Please design the upper case of a heating and cooling tube bath. Datum: bench level under the tube block's middle, y to the back.

- Base: meets it at z = 36, 220 wide, y from -192.5 to 104. Cupped pillars with 4.2 mm screws end at (±92, 72, 125) and (±91, -158, 78).
- Hot plate: 130 x 80, top at z = 152, -10 to 100 °C. It comes up through the deck under a lift-out cover, 135 x 119, and spills must drain round it into a tray. The tray's rim, 168 x 118 at z = 141, carries an 8 mm sponge ring to be squeezed to about 6.
- Heat sink: 168 x 110, z = 80 to 125, blows 50 m³/h out at both x ends.
- Front: display 116 x 37, screws at (±54, ±14.5) from its middle, seated 8.7 behind the panel's face. Board seated 12.7 behind, screws at (±16, -51), (±62, -51), (±67, 15). Its eight keys, at (±63.5, 0), (0, -39), (±32.5, -39), (0, -63) and (±32.5, -63), are pressed through a film glued on the panel, 170 wide, y from -87.5 to 26.
- Mains inlet: 50 x 51.5, at x = -57, z = 48, facing back from the steel chassis, which ends at y = 88.

3,000 a year.

The case must stay cool beside a 100 °C plate, shed water and hold the front electronics. It is flame-retardant ABS, moulded with 3 mm walls. The sides lean 1.7°, which serves as draft, and two side slides form the vents.

The recess's floor lies at z = 150, 2 mm under the seat, so water runs off the plate. The opening of 138 x 96 leaves 4 mm at the ends and 8 mm at front and back. I expect that to keep the edge under 70 °C, to be tested. A lip below the edge makes drips fall into the tray.

Each side has 28 slots of 3.2 x 26, about 2,300 mm², and ribs lead the air there from the sink. The panel slopes at 53°. The 2.3 mm pilot holes in its ten bosses slant away from the pull, so they are drilled in a jig. A hood with a raised edge turns spills to both sides of the mains inlet.

The model, in FreeCAD:

```python
"""Housing."""

import math

import FreeCAD as App
import Part
from FreeCAD import Vector


def four(x, y):
    return [(-x, -y), (x, -y), (-x, y), (x, y)]


def tan(degrees):
    return math.tan(math.radians(degrees))


WALL = 3
HALF, BACK, SEAM = 110, 104, 36
SIDE_LEAN, BACK_LEAN = 1.7, 10
NOSE, NOSE_STEP = (-192.5, -191, -186.5, -176, -162.5, -148.5, -134, -120), 20  # the front's middle, from the seam upward
BOW, CORNER_W, CORNER_D, BACK_R = 2, 32, 18.5, 11
DECK_Z, DECK_R, DECK_FALL, EDGE_R = 164, 810, 4, 1.5
RECESS_HALF, RECESS_FRONT, RECESS_BOW, RECESS_BACK, RECESS_R, RECESS_Z = 80.5, -81, 9, 59, 7, 150
VENT_COUNT, VENT_PITCH, VENT_W, VENT_L, VENT_Y, VENT_ROWS = 14, 7, 3.2, 26, 3.5, (95, 125)  # the right wall has the same
STEP_HALF, STEP_H, SEAM_GAP = 68, 3, 0.4
LIP_H, REBATE = 6, 1.5
PILLARS = [(-92, 72, 125), (92, 72, 125), (-91, -158, 78), (91, -158, 78)]  # x, y, height of the joint
BOSS_D = 8.4
BOSS_PILOT = 3.4
SLOPE = 53
PANEL = App.Placement(Vector(0, -133, 142.5), App.Rotation(Vector(1, 0, 0), SLOPE))
FILM_HALF, FILM_TOP, FILM_CROWN, FILM_FOOT, FILM_BELLY, FILM_R = 85, 22, 4, -78.5, 9, 5
FILM_PLAY, FLARE, BROW = 0.3, 24, 0.8
KEY_PITCH, KEY_ROWS, SIDE_KEY_X = 32.5, (-39, -63), 63.5
ARROW_KEYS = [(k * KEY_PITCH, y) for y in KEY_ROWS for k in (-1, 0, 1)]
KEYS = [(-SIDE_KEY_X, 0), (SIDE_KEY_X, 0), *ARROW_KEYS]  # program, start, then up and down for segment, temperature, time
EMBOSS = 0.6
KEY_HOLE = (20, 20, 7)  # the film is free of glue over this width, and gives to a finger or to a switch that stands high
SWITCH_H = 13
KEY_PLAY = 0.3
BEZEL_W = 89
BEZEL_H = 27
LCD_PCB = 1.5
HEADER_H = 2.5
LCD_POSTS, BOARD_POSTS = four(54, 14.5), [(side * x, y) for x, y in ((16, -51), (62, -51), (67, 15)) for side in (-1, 1)]
POST_W = 6
POST_PILOT = 2.3
POST_DEPTH = 7
BOARD_Z = EMBOSS - KEY_PLAY - SWITCH_H
LCD_Z = BOARD_Z + HEADER_H + LCD_PCB
POSTS = [(x, y, LCD_Z) for x, y in LCD_POSTS] + [(x, y, BOARD_Z) for x, y in BOARD_POSTS]
BASE_Z = 8
SPREADER_W = 130
SPREADER_D = 80
OPENING = (SPREADER_W + 8, SPREADER_D + 16, 6)  # in the recess's floor; its edge should stay under 70 C, and drips into the tray
COLLAR_SIZE = (168, 118, 3)
SINK_L = COLLAR_SIZE[0]
SINK_HALF = 55
SINK_LEG = 3
BRIDGE_Z = 80
BRIDGE_BACK = 88
INLET_X = -57
INLET_Z = 48
PORT_W = 54
PORT_TOP = INLET_Z + 29


def turn(x, y, r, a0, a1):
    """Start, middle and end of an arc about (x, y)."""
    return [(x + r * math.cos(a), y + r * math.sin(a)) for a in (a0, (a0 + a1) / 2, a1)]


def outline(z, front, side, back):
    """A level wire of lines (two points) and arcs (three points); the right side is mirrored to the left."""
    left = [[(-x, y) for x, y in reversed(piece)] for piece in reversed(side)]
    edges = []
    for piece in [front, *side, back, *left]:
        points = [Vector(x, y, z) for x, y in piece]
        curve = Part.Arc(*points) if len(points) == 3 else Part.LineSegment(*points)
        edges.append(curve.toShape())
    return Part.Wire(edges)


def bulge_corner(half, front, bow, r):
    """The round corner between a bulging front and the right side."""
    bow_r = (half**2 + bow**2) / (2 * bow)
    x = half - r
    drop = math.sqrt((bow_r - r) ** 2 - x**2)
    return turn(x, front - bow + bow_r - drop, r, math.atan2(-drop, x), 0)


def plan(z, half, front, back, inset=0.0):
    """A level section of housing or base: a bowed front whose round corners meet the sides in a crease."""
    half, back, crease = half - inset, back - inset, front + CORNER_D + inset * 0.5
    knee = half - CORNER_W + inset * 0.7
    nose, r = front + inset, BACK_R - inset
    # the corner's arc leaves the bow along its tangent
    bow_r = (knee**2 + BOW**2) / (2 * BOW)
    start, end = Vector(knee, nose + BOW, 0), Vector(half, crease, 0)
    chord = end - start
    lean = Vector(bow_r - BOW, knee, 0).normalize() + Vector(chord).normalize()
    middle = start + lean * (chord.dot(chord) / (2 * chord.dot(lean)))
    return outline(
        z,
        [(-knee, nose + BOW), (0, nose), (knee, nose + BOW)],
        [
            [(start.x, start.y), (middle.x, middle.y), (end.x, end.y)],
            [(half, crease), (half, back - r)],
            turn(half - r, back - r, r, 0, math.pi / 2),
        ],
        [(half - r, back), (r - half, back)],
    )


def seam_plan(z, inset):
    return plan(z, HALF, NOSE[0], BACK - (z - SEAM) * tan(BACK_LEAN), inset)


def bowed(z, half, front, back, bow, radius):
    """A rounded rectangle whose front bulges."""
    corner = bulge_corner(half, front, bow, radius)
    x, y = corner[0]
    return outline(
        z,
        [(-x, y), (0, front - bow), (x, y)],
        [corner, [corner[2], (half, back - radius)], turn(half - radius, back - radius, radius, 0, math.pi / 2)],
        [(half - radius, back), (radius - half, back)],
    )


def film_plan(z, grow, top=FILM_TOP):
    """The overlay's outline, arched above and below."""
    half, foot = FILM_HALF + grow, FILM_FOOT - grow
    corner = bulge_corner(half, foot, FILM_BELLY, FILM_R + grow)
    x, y = corner[0]
    return outline(
        z,
        [(-x, y), (0, foot - FILM_BELLY), (x, y)],
        [corner, [corner[2], (half, top)]],
        [(half, top), (0, top + FILM_CROWN), (-half, top)],
    )


def lofted(*sections):
    return Part.makeLoft(list(sections), True, len(sections) == 2, False, 8)


def prism(points, along):
    """A polygon, extruded."""
    return Part.Face(Part.makePolygon([*points, points[0]])).extrude(along)


def taper(x, y, z0, z1, d, draft):
    """An upright cone that is d across at z1 and widens downward by the draft."""
    return Part.makeCone(d / 2 + (z1 - z0) * tan(draft), d / 2, z1 - z0, Vector(x, y, z0))


def slab(size, z0, z1, draft=0.0, at=(0, 0)):
    """An upright box of (width, depth) or (width, depth, corner radius) at z0, which narrows toward z1 by the draft."""
    sections = []
    for z in (z0, z1):
        inset = abs(z - z0) * tan(draft)
        x, y = size[0] / 2 - inset, size[1] / 2 - inset
        if len(size) == 3:
            r = size[2] - inset
            side = [
                turn(x - r, r - y, r, -math.pi / 2, 0),
                [(x, r - y), (x, y - r)],
                turn(x - r, y - r, r, 0, math.pi / 2),
            ]
        else:
            r = 0
            side = [[(x, -y), (x, y)]]
        sections.append(outline(z, [(r - x, -y), (x - r, -y)], side, [(x - r, y), (r - x, y)]))
    if draft:
        body = lofted(*sections)
    else:
        body = Part.Face(sections[0]).extrude(Vector(0, 0, z1 - z0))
    return body.translated(Vector(at[0], at[1], 0))


def housing_form(inset):
    """The housing as a solid, so far inside its skin: crowned deck, sunk panel and the block's recess."""
    sections = []
    for k, front in enumerate(NOSE):
        rise, run = k * NOSE_STEP, (NOSE[k] - NOSE[max(k - 1, 0)]) / NOSE_STEP
        sections.append(plan(SEAM + rise, HALF - rise * tan(SIDE_LEAN), front + inset * (math.hypot(1, run) - 1), BACK - rise * tan(BACK_LEAN), inset))
    floor = -inset
    panel = lofted(*(film_plan(floor + z, FILM_PLAY + inset * 0.65 + z * tan(FLARE), top=70) for z in (0, 20)))
    # the brow above the overlay; its edge stands upright, with draft
    half, low, high = FILM_HALF + 5, FILM_TOP + FILM_PLAY + inset / 3, FILM_TOP + 75
    brow = outline(
        floor,
        [(-half, low), (0, low + FILM_CROWN), (half, low)],
        [[(half, low), (half, high)]],
        [(half, high), (-half, high)],
    )
    panel = panel.cut(Part.Face(brow).extrude(Vector(0, BROW * tan(SLOPE + 2), BROW)))

    axis = Vector(0, -1, tan(DECK_FALL)).normalize()
    up = Vector(0, tan(DECK_FALL), 1).normalize()
    deck = Part.makeCylinder(DECK_R - inset, 500, Vector(0, 0, DECK_Z) - up * DECK_R - axis * 250, axis)
    form = lofted(*sections).common(deck)
    if not inset:
        top = max(form.Faces, key=lambda f: f.CenterOfMass.z)
        form = form.makeFillet(EDGE_R, top.Edges)
    recess = lofted(*(bowed(RECESS_Z - inset + z, RECESS_HALF + g, RECESS_FRONT - g, RECESS_BACK + g, RECESS_BOW, RECESS_R + g) for z, g in ((0, inset), (30, inset + 1.2))))
    return form.cut(panel.transformed(PANEL.toMatrix())).cut(recess)


def seam_step(gap):
    """The raised length of the front seam."""
    half, low, y = STEP_HALF + gap + 1, SEAM - SEAM_GAP, NOSE[0] + 8
    high = low + STEP_H + gap
    top = half - (high - low) / tan(55)
    step = prism([Vector(x, y, z) for x, z in ((-half, low), (half, low), (top, high), (-top, high))], Vector(0, -12, 0))
    edges = [e for e in step.Edges if e.BoundBox.ZMin > high - 0.1 and e.BoundBox.YLength > 1]
    return step.makeFillet(2, edges)


def port():
    # The opening in the back of housing and base that leaves the inlet free, and drains at the floor
    low, high, half = BASE_Z + WALL, PORT_TOP, PORT_W / 2
    corners = ((1, low), (1, SEAM), (1, high), (-1, high), (-1, SEAM), (-1, low))
    return prism([Vector(INLET_X + s * (half - abs(z - SEAM) * tan(3)), BRIDGE_BACK + 1, z) for s, z in corners], Vector(0, 20, 0))


def cheeks(root, tip):
    # Ribs beside the port shut the gap between the back wall and the chassis
    low = SEAM - 1  # the rebate trims them to the tip
    slim = 2 * (tip - low) * tan(0.5)
    return [slab((1.2 - slim, 20 - slim), low, root, -0.5, (INLET_X + side * (PORT_W / 2 + 1), BRIDGE_BACK + 11.2)) for side in (-1, 1)]


def hood():
    # A roof over the port, whose raised edge turns spills to both sides
    roof, mouth = PORT_TOP + WALL, BACK - 1
    profile = ((BRIDGE_BACK, SEAM + 1), (mouth, SEAM + 1), (mouth - 1, roof + 4), (mouth - 2.8, roof + 4), (mouth - 3, roof), (BRIDGE_BACK, roof))
    cover = prism([Vector(INLET_X - PORT_W, y, z) for y, z in profile], Vector(2 * PORT_W, 0, 0))
    half = PORT_W / 2 + WALL
    top = half - 60 / tan(87)
    sides = ((-half, SEAM), (half, SEAM), (top, SEAM + 60), (-top, SEAM + 60))
    return cover.common(prism([Vector(INLET_X + x, 0, z) for x, z in sides], Vector(0, BACK, 0)))


def vents(side):
    x, r, h = side * (HALF - 4) - 3, VENT_W / 2, (VENT_L - VENT_W) / 2
    wire = Part.Wire([
        Part.Arc(Vector(x, r, h), Vector(x, 0, h + r), Vector(x, -r, h)).toShape(),
        Part.makeLine(Vector(x, -r, h), Vector(x, -r, -h)),
        Part.Arc(Vector(x, -r, -h), Vector(x, 0, -h - r), Vector(x, r, -h)).toShape(),
        Part.makeLine(Vector(x, r, -h), Vector(x, r, h)),
    ])
    slot = Part.Face(wire).extrude(Vector(6, 0, 0))
    return [slot.translated(Vector(0, VENT_Y + (k - (VENT_COUNT - 1) / 2) * VENT_PITCH, z)) for z in VENT_ROWS for k in range(VENT_COUNT)]


def panel_holes():
    """The display's window and a hole behind each key; the overlay seals them all."""
    sizes = [((BEZEL_W + 0.8, BEZEL_H + 0.8, 0.5), (0, 0))] + [(KEY_HOLE, at) for at in KEYS]
    return [slab(size, -WALL - 0.1, 0.1, at=at).transformed(PANEL.toMatrix()) for size, at in sizes]


def panel_post(x, y, z):
    """A boss for display or board, whose back runs upright into the wall."""
    heel = PANEL.multVec(Vector(x, y + POST_W / 2, z))
    post = slab((POST_W, 20), heel.z - POST_W, heel.z + 24, -0.5, (x, heel.y - 10))
    room = Part.makeBox(40, 40, 40, Vector(x - 20, y - POST_W / 2, z))
    return post.common(room.transformed(PANEL.toMatrix()))


def make_housing():
    solids = cheeks(SEAM + 80, SEAM + LIP_H)
    for x, y, z in PILLARS:  # screw bosses, each tied to the side wall
        boss = taper(x, y, z, z + 40, BOSS_D + 0.8, -0.6)
        profile = ((y - 0.6, z + 3), (y + 0.6, z + 3), (y + 1, z + 40), (y - 1, z + 40))
        tie = prism([Vector(x, v, w) for v, w in profile], Vector(math.copysign(HALF - abs(x), x), 0, 0))
        solids.append(boss.fuse(tie).cut(taper(x, y, z, z + 40, BOSS_PILOT - 0.7, 0.5)))
    for x, y in four(1, SINK_HALF - SINK_LEG / 2):  # ribs duct the air from both ends of the sink to the vents
        solids.append(slab((24, 1.2), BRIDGE_Z + 1, DECK_Z + 4, -0.5, (x * (SINK_L / 2 + 13.8), y)))
        solids.append(slab((12, 1.8), RECESS_Z - 2, DECK_Z + 4, -0.5, (x * SINK_L / 2, y)))
    solids += [panel_post(*at) for at in POSTS]
    room = housing_form(WALL).cut(solids)

    housing = housing_form(0).fuse(hood())
    housing = housing.cut(room)
    housing = housing.cut(lofted(seam_plan(SEAM, REBATE), seam_plan(SEAM + LIP_H, REBATE + 0.4)))
    # the spreader comes through the recess's floor, whose edge has a drip lip
    housing = housing.fuse(slab((OPENING[0] + 3.6, OPENING[1] + 3.6, OPENING[2] + 1.8), RECESS_Z - 1, RECESS_Z - WALL - 2, 1))
    housing = housing.cut(slab(OPENING, RECESS_Z - WALL - 2, RECESS_Z + 1, -1))
    housing = housing.cut([*panel_holes(), *vents(-1), *vents(1), seam_step(SEAM_GAP), port()])
    pilots = [Part.makeCylinder(POST_PILOT / 2, POST_DEPTH, Vector(*at)).transformed(PANEL.toMatrix()) for at in POSTS]
    return housing.cut(pilots)


result = make_housing()
Part.show(result)
```
